Both wheel drives of a small robot are held by this front body section. Millimetres: x from the centre line, y from the robot's rear, z from the ground. It fills x ±135, y 271 to 408, z 25 to 87.
- Rear body at y 271: M4 screws come forward at x/z ±40/44, ±114/44, ±114/78; tapered keyways, 10.7 wide and 2.35 deep, at x ±75. Cables pass above z 51, within x ±104; 6 mm bundles are tied at x ±40.
- Lid: M3 at x/y 0/402, ±84/402.
- Axle: y 340, z 58.5. On each side face sits a bearing sleeve: spigot 25 × 6, flange 46, three M3 on a 36 circle, one on top, and a 4.3 locating hole at the bottom.
- Motor brackets stand at z 34: M3 at x ±53, ±73 and 4.3 locating holes at x ±63, all at y 313.5 and 366.5.
- Coupling screws at x ±104 and ±122 are turned from below.

Loads: 80 N upward at each wheel, x ±170; 2.5 N m of motor torque. We build 20 a year.

The hard case is the wheel: 80 N, 35 mm outside the wall, bends it with 2.8 N m. A plain 3 mm wall would flex and tilt the axle. So the wall grows to 8 mm over a width of 57 mm at each sleeve, and two gussets, 46 high, lead the moment into ribs that cross the floor from wall to wall. The motor seats stand on the same ribs, so motor and axle share one structure.

All of it is one PETG print, which costs no tooling at this volume and keeps both axle seats in one piece. Printed pegs of 4 mm locate brackets and sleeves. The spigot bores are 25.3, with a countersunk lead-in.

Screws go into brass inserts. The bosses round the M4 threads reach 12 mm forward from the joint, and the lid's bosses taper into the walls. A slot of 25 × 6 in the floor under each coupling lets a key in. Two saddles hold the cable ties.

The model, in CadQuery:

```python
"""Nose: the front body section. The tub is the rear body, and the deck is the lid."""

import math
import cadquery as cq

SIDES = (1, -1)  # right, left


def both(*points):
    """Each point on the right, then on the left."""
    return [(s * x, *rest) for x, *rest in points for s in SIDES]


def grid(x, y, across, along):
    """The corners of a rectangle about x, y."""
    return [(x + i * across / 2, y + j * along / 2) for i in SIDES for j in SIDES]


LENGTH = 408
NOTCH_X = 135  # inner corner of the wheel notches
CORNER_R, NOTCH_R = 5, 2
BOTTOM_Z = 25
TUB_H = 62
RIM_Z = BOTTOM_Z + TUB_H
WALL = 3
FLOOR = 3
FLOOR_Z = BOTTOM_Z + FLOOR
EDGE = 0.5  # broken edges and lead-ins
RIB_T = 2
BOSS_D, BOSS_DEEP, BOSS_TAPER = 9, 9, 12
DECK_SCREWS = [(0, 6), (0, 402), *both((102, 6), (121, 82), (189, 101), (189, 180), (189, 259), (128, 265), (84, 402))]
SPLIT_Y = 271
GATE_X, GATE_Z = 104, 51  # cable way over the bulkheads
MOTOR_TIE, SENSOR_TIE = 6, 4  # bundles in the cable ties
TIES = [*both((40, SPLIT_Y + 5, GATE_Z, MOTOR_TIE)), (-140, 146, FLOOR_Z, SENSOR_TIE)]  # two in the cable way; the third is in the tub, and not used here
TIE_W = 2.5
TIE_T = 1
SADDLE_L, SADDLE_H, TUNNEL_W, TUNNEL_H = 9, 5, TIE_W + 1, TIE_T + 1
KEY_X = 75
KEY_W = 10
KEY_H = 2
SPLIT_SCREWS, SPLIT_BOSS = both((40, 44), (114, 44), (114, 78)), (12, 12)  # x, z; their bosses' width and reach
INSERTS = {2.5: (3.5, 4), 3: (4, 5.7), 4: (5.6, 8.1), 5: (6.4, 9.5)}  # thread: hole, length
PEG_D = 4
PEG_H = 3.5
AXLE_Y = 340
AXLE_Z = 58.5
MOTOR_X = 85
SHAFT_L = 22
PAD_Z = 34
FOOT_AT, FOOT_PITCH = -22, (53, 20)  # along the axle; across the bracket and along it
FOOT_HOLES, FOOT_PEGS = grid(0, FOOT_AT, *FOOT_PITCH), both((FOOT_PITCH[0] / 2, FOOT_AT))
COUPLING_DISC = 8
SHAFT_SETBACK, COUPLING_PLAY = 1.8, 0.2  # the motor's shaft ends short of its hub's face, so that this hub can be slid to give the disc its end play
COUPLING_FROM, COUPLING_GAP = SHAFT_L + SHAFT_SETBACK, COUPLING_DISC + COUPLING_PLAY
COUPLING_AT = COUPLING_FROM + COUPLING_GAP / 2  # the disc's middle
WALL_PAD, GUSSET, SPIGOT_PLAY = (57, 8), (34, 46), 0.15  # the play is a side
SPIGOT_D = 25
HOUSING_PCD = 36
HOUSING_HOLES = [(HOUSING_PCD / 2 * math.cos(a), HOUSING_PCD / 2 * math.sin(a)) for a in map(math.radians, (90, 210, 330))]
KEY_SLOT = (25, 6)  # in the nose's floor, for a key to the coupling's set screws


def level(z):
    """A level workplane at height z."""
    return cq.Workplane("XY", origin=(0, 0, z))


def gate():
    """The cable way from the tub into the nose."""
    return (
        cq.Workplane("XZ", origin=(0, SPLIT_Y, GATE_Z + TUB_H / 2))
        .rect(2 * GATE_X, TUB_H)
        .extrude(2 * BOSS_D, both=True)
        .edges("|Y")
        .fillet(8)
    )


def keys():
    """The two tapered keys that line the nose up with the tub."""
    root = KEY_W / 2
    tip = root - KEY_H / math.tan(math.radians(60))
    return (
        level(BOTTOM_Z)
        .polyline([
            (KEY_X - root, SPLIT_Y),
            (KEY_X - tip, SPLIT_Y - KEY_H),
            (KEY_X + tip, SPLIT_Y - KEY_H),
            (KEY_X + root, SPLIT_Y),
        ])
        .close()
        .extrude(GATE_Z - BOTTOM_Z)
        .mirror("YZ", union=True)
    )


def deck_bosses(seats):
    """The bosses of the deck screws, each tapering into the nearest wall of the room."""
    bosses = level(RIM_Z).pushPoints(seats).circle(BOSS_D / 2).extrude(-BOSS_DEEP)
    for x, y in seats:
        gap = LENGTH - WALL - y
        reach = gap + WALL / 3 * gap / math.hypot(gap, FLOOR_Z)
        taper = (
            cq.Workplane("XY", origin=(x, y, RIM_Z - BOSS_DEEP))
            .circle(BOSS_D / 2)
            .workplane(offset=-BOSS_TAPER)
            .center(0, reach)
            .circle(WALL / 6)
            .loft()
        )
        bosses = bosses.union(taper)
    return bosses


def insert_hole(d):
    """The diameter and depth of the hole for an insert."""
    return INSERTS[d][0], INSERTS[d][1] + 1.8


def peg():
    return cq.Workplane("XY").circle(PEG_D / 2).extrude(PEG_H).faces(">Z").edges().chamfer(EDGE)


def saddle(bundle):
    """The bridge that a cable tie runs under."""
    tunnel = cq.Workplane("XY").box(bundle, TUNNEL_W, TUNNEL_H, centered=(True, True, False))
    return cq.Workplane("XY").box(bundle, SADDLE_L, SADDLE_H, centered=(True, True, False)).cut(tunnel)


FOOT_SEATS = both(*[(MOTOR_X + z, AXLE_Y + x) for x, z in FOOT_HOLES])
PEG_SEATS = both(*[(MOTOR_X + z, AXLE_Y + x) for x, z in FOOT_PEGS])
NOSE_SEATS = [p for p in DECK_SCREWS if p[1] > SPLIT_Y]
RIB_YS = sorted({y for _, y in PEG_SEATS})

nose = (
    level(BOTTOM_Z)
    .center(0, (SPLIT_Y + LENGTH) / 2)
    .rect(2 * NOTCH_X, LENGTH - SPLIT_Y)
    .extrude(TUB_H)
    .edges("|Z and >Y")
    .fillet(CORNER_R)
    .faces("<Z")
    .edges()
    .chamfer(EDGE)
)

# round the joint's bosses and the bearing pads
split_bosses = (
    level(FLOOR_Z)
    .pushPoints([(x, SPLIT_Y) for x in sorted({x for x, _ in SPLIT_SCREWS})])
    .rect(SPLIT_BOSS[0], 2 * SPLIT_BOSS[1])
    .extrude(TUB_H)
    .edges("|Z")
    .fillet(NOTCH_R)
)
wall_pads = level(FLOOR_Z).pushPoints(both((NOTCH_X, AXLE_Y))).rect(2 * WALL_PAD[1], WALL_PAD[0]).extrude(TUB_H)
room = (
    level(FLOOR_Z)
    .center(0, (SPLIT_Y + LENGTH) / 2)
    .rect(2 * (NOTCH_X - WALL), LENGTH - SPLIT_Y - 2 * WALL)
    .extrude(TUB_H)
    .edges("|Z and >Y")
    .fillet(max(CORNER_R - WALL, NOTCH_R))
    .cut(split_bosses)
    .cut(wall_pads)
)
nose = nose.cut(room).union(deck_bosses(NOSE_SEATS)).union(keys()).cut(gate())
for x, y, z, bundle in TIES[:2]:
    nose = nose.union(saddle(bundle).translate((x, y, z)))

# motor seats, on two ribs from wall to wall
ribs = level(FLOOR_Z).pushPoints([(0, y) for y in RIB_YS]).rect(2 * (NOTCH_X - WALL), RIB_T).extrude(PAD_Z - FLOOR_Z)
seats = level(FLOOR_Z).pushPoints(PEG_SEATS).slot2D(FOOT_PITCH[1] + BOSS_D, BOSS_D).extrude(PAD_Z - FLOOR_Z)
nose = nose.union(ribs).union(seats)
for x, y in PEG_SEATS:
    nose = nose.union(peg().translate((x, y, PAD_Z)))
pad = NOTCH_X - WALL_PAD[1]
for y in RIB_YS:  # gussets take the wheel's moment from the wall into these ribs
    gussets = (
        cq.Workplane("XZ", origin=(0, y, 0))
        .polyline([(pad, PAD_Z), (pad, PAD_Z + GUSSET[1]), (pad - GUSSET[0], PAD_Z)])
        .close()
        .extrude(RIB_T / 2, both=True)
        .mirror("YZ", union=True)
    )
    nose = nose.union(gussets)
nose = nose.cut(level(BOTTOM_Z).pushPoints(both((MOTOR_X + COUPLING_AT, AXLE_Y))).slot2D(*KEY_SLOT).extrude(FLOOR))

seat = SPIGOT_D + 2 * SPIGOT_PLAY
for side in SIDES:
    housing = cq.Workplane(cq.Plane(origin=(side * NOTCH_X, AXLE_Y, AXLE_Z), xDir=(0, side, 0), normal=(side, 0, 0)))
    housing_peg = (
        peg()
        .rotate((0, 0, 0), (0, 1, 0), side * 90)
        .translate((side * NOTCH_X, AXLE_Y, AXLE_Z - HOUSING_PCD / 2))
    )
    nose = (
        nose.copyWorkplane(housing)
        .pushPoints([(0, 0)])
        .cskHole(seat, seat + 2 * EDGE, 90, WALL_PAD[1] + 1)
        .copyWorkplane(housing)
        .pushPoints(HOUSING_HOLES)
        .hole(insert_hole(3)[0], WALL_PAD[1] + 1)
        .union(housing_peg)
    )

nose = (
    nose.copyWorkplane(level(RIM_Z))
    .pushPoints(NOSE_SEATS)
    .hole(*insert_hole(3))
    .copyWorkplane(level(PAD_Z))
    .pushPoints(FOOT_SEATS)
    .hole(*insert_hole(3))
    .copyWorkplane(cq.Workplane("XZ", origin=(0, SPLIT_Y, 0)))
    .pushPoints(SPLIT_SCREWS)
    .hole(*insert_hole(4))
)

result = nose
```
